- The tilting block of a robot's wrist: it joins the tilt drive to the tool's drive and houses a pair of mitre gears in grease.
- Datum: where tilt axis (y) and tool axis (z) cross.
- Fork: inner faces at y = ±57 mm. Stay within 110 mm of the tilt axis.
- Tilt reducer, from +y: output face at y = 35, 72 mm spigot, eight M5 on a 56 mm circle; its standing case, 86 mm across, reaches in to y = 39.
- Pivot, from -y: flange seat at y = -47, 85 mm across and 8 mm thick, 68 mm spigot, six M4 on 77 mm.
- Tool drive: flat face at z = 66, reducer body 74 mm across, which reaches in to z = 64, eight M5 at (±50, ±29) and (±32, ±47).
- Gears: 43 mm across, on y and z.
- Peak torque 137 N m. Mass here loads every other drive.
- 300 a year.

Two drives and a pivot meet in one small box, with grease inside. A casting in A356 gives the box and its rounded back with little to cut away, and weighs 2.7 kg. The mould parts on y = 0, so the pockets from both sides draw with their halves and need no separate core.

The body is 110 mm wide, 2 mm clear of each fork face. From -y a 68 mm bore centres the pivot and runs on as the gear room. From +y an 89 mm pocket clears the standing case. Between them stays a web 10 mm thick, through which the eight M5 screws reach the reducer. At 137 N m each carries 137 / 0.028 / 8 = 610 N sideways, which friction holds.

The rear corners have a 36 mm radius, which saves mass where nothing is housed. Between them the back stands at z = -54, which leaves 8 mm behind the 89 mm pocket. A back at z = -72 puts 38 mm of solid metal behind the gear room: 18 x 119 x 110 mm, or 0.63 kg, more for every other drive to carry. Two tapped ports, at the back and on one side, let grease in and old grease out.

CAD program (CadQuery, mm):

```python
"""Wrist body."""

import math
import cadquery as cq

LEAD = 0.6  # lead-in chamfer of seats and spigots
PITCH = {3: 0.5, 4: 0.7, 5: 0.8, 6: 1, 8: 1.25, 10: 1.5, 12: 1.75, 16: 2}
TAP_DRILL = {3: 2.5, 4: 3.3, 5: 4.2, 6: 5, 8: 6.8, 10: 8.5, 12: 10.2, 16: 14}
CLEAR = {3: 3.4, 4: 4.5, 5: 5.5, 6: 6.6, 8: 9, 10: 11, 16: 18}
PLUG_D, PLUG_PITCH, PLUG_TAP = 8, 1, 12  # DIN 906 taper plug
MARK_W = 3
FORE_FLOOR = 66
WRIST_X, WRIST_Y, WRIST_Z, WRIST_BACK = 118, 110, 66, 54  # the back leaves 8 behind the tilt reducer's pocket
NOSE_SCREWS = [(50, 29), (32, 47)]
WRIST_BORE, WRIST_WEB = 68, 25
J5_GEAR = dict(flange=(110, 8), screws=(4, 12, 100), body=(86, 7, 35), out=(72, 39), bolts=(5, 8, 56, 10))
J6_GEAR = dict(flange=(95, 8), screws=(3, 12, 84), body=(74, 26, 17), out=(67, 19), bolts=(4, 8, 58, 8))
WAYS = {"+Z": (0, 0, 0), "-Z": (180, 0, 0), "+Y": (-90, 0, 0), "-Y": (90, 0, 0), "-X": (0, -90, 0)}


def at(x=0, y=0, z=0, way="+Z"):
    """A place whose own z points the given way."""
    return cq.Location((x, y, z), WAYS[way])


def polar(r, degrees):
    return r * math.cos(math.radians(degrees)), r * math.sin(math.radians(degrees))


def ring(place, pcd, count, start=0):
    return [place * cq.Location((*polar(pcd / 2, start + 360 * k / count), 0)) for k in range(count)]


def spun(profile):
    """A solid of revolution about z from (diameter, z) corners."""
    points = [(d / 2, z) for d, z in profile]
    return cq.Workplane("XZ").polyline(points).close().revolve(360, (0, 0, 0), (0, 1, 0)).val()


def tapped(size, depth):
    """A blind tapped hole with its tap drill and point."""
    drill, floor = TAP_DRILL[size], depth + 3 * PITCH[size]
    return spun([(0, 0), (size, 0), (size, -depth), (drill, -depth), (drill, -floor), (0, -floor - 0.18 * drill)])


def port(depth):
    """A grease way of this depth, tapped for its plug."""
    drill = PLUG_D - PLUG_PITCH
    return spun([(0, 1), (PLUG_D, 1), (PLUG_D, -PLUG_TAP), (drill, -PLUG_TAP), (drill, -depth), (0, -depth)])


def seat(d, depth):
    """A bored seat with its lead-in."""
    return spun([(0, 0), (d + 2 * LEAD, 0), (d, -LEAD), (d, -depth), (0, -depth)])


J5_OUTPUT_Y = FORE_FLOOR + J5_GEAR["flange"][1] - J5_GEAR["out"][1]
TRUNNION_Y, TRUNNION_D, TRUNNION_T, TRUNNION_PCD = 8 - WRIST_Y / 2, 85, 8, 77
TRUNNION = at(y=TRUNNION_Y, way="-Y")
NOSE_HOLES = [at(i * x, j * y, WRIST_Z) for x, y in NOSE_SCREWS for i in (-1, 1) for j in (-1, 1)]
WRIST_PLUGS = [(at(z=-WRIST_BACK, way="-Z"), WRIST_BACK - WRIST_BORE / 2 + 2), (at(-WRIST_X / 2 - 1, 0, 46, "-X"), 38)]  # grease inlet and outlet, with their depths
WRIST_MARK = (WRIST_X / 2 - 0.5, WRIST_Y / 2, 0)  # zero mark of the tilt axis, beside the one on the fork's +y side when the wrist is straight


def wrist_blank():
    """The wrist body's drafted outside, parted on y = 0."""
    half, corner = WRIST_X / 2 + 1, 36
    return (
        cq.Workplane("XZ")
        .moveTo(-half, WRIST_Z + 4)
        .lineTo(-half, corner - WRIST_BACK)
        .tangentArcPoint((corner, -corner))
        .lineTo(half - corner, -WRIST_BACK)
        .tangentArcPoint((corner, corner))
        .lineTo(half, WRIST_Z + 4)
        .close()
        .extrude(WRIST_Y / 2, taper=1.2)
        .mirror("XZ", union=True)
    )


wrist = wrist_blank().cut(
    cq.Workplane("XY", origin=(0, 0, WRIST_Z)).box(200, 200, 10, centered=(True, True, False))
)

# seats along the tilt axis
wrist = (
    wrist
    .cut(seat(J5_GEAR["body"][0] + 3, WRIST_Y / 2 - J5_OUTPUT_Y - 3).moved(at(y=WRIST_Y / 2, way="+Y")))
    .cut(seat(J5_GEAR["out"][0], 3).moved(at(y=J5_OUTPUT_Y + 3, way="+Y")))
    .cut(seat(TRUNNION_D + 1, TRUNNION_T).moved(at(y=TRUNNION_Y - TRUNNION_T, way="-Y")))
    .cut(seat(WRIST_BORE, WRIST_WEB - TRUNNION_Y).moved(TRUNNION))
)

# nose seat and the way through to the bore
wrist = (
    wrist
    .cut(seat(J6_GEAR["body"][0], 4).moved(at(z=WRIST_Z)))
    .cut(cq.Workplane("XY", origin=(0, 0, WRIST_Z)).circle(24).extrude(-(WRIST_Z - 20)))
)

# output bolts of the tilt reducer
_, bolt_count, bolt_pcd, _ = J5_GEAR["bolts"]
wrist = wrist.cut(
    cq.Workplane("XZ", origin=(0, WRIST_WEB, 0))
    .polarArray(bolt_pcd / 2, 180 / bolt_count, 360, bolt_count)
    .circle(CLEAR[5] / 2)
    .extrude(-14)
)

for place in ring(TRUNNION, TRUNNION_PCD, 6, 0):
    wrist = wrist.cut(tapped(4, 10).moved(place))
for place in NOSE_HOLES:
    wrist = wrist.cut(tapped(5, 12).moved(place))
for plug, depth in WRIST_PLUGS:
    wrist = wrist.cut(port(depth).moved(plug))

wrist = wrist.cut(
    cq.Workplane("XZ", origin=WRIST_MARK)
    .center(MARK_W / 2, 0)
    .slot2D(2 * MARK_W, MARK_W)
    .extrude(8)
)

result = wrist
```
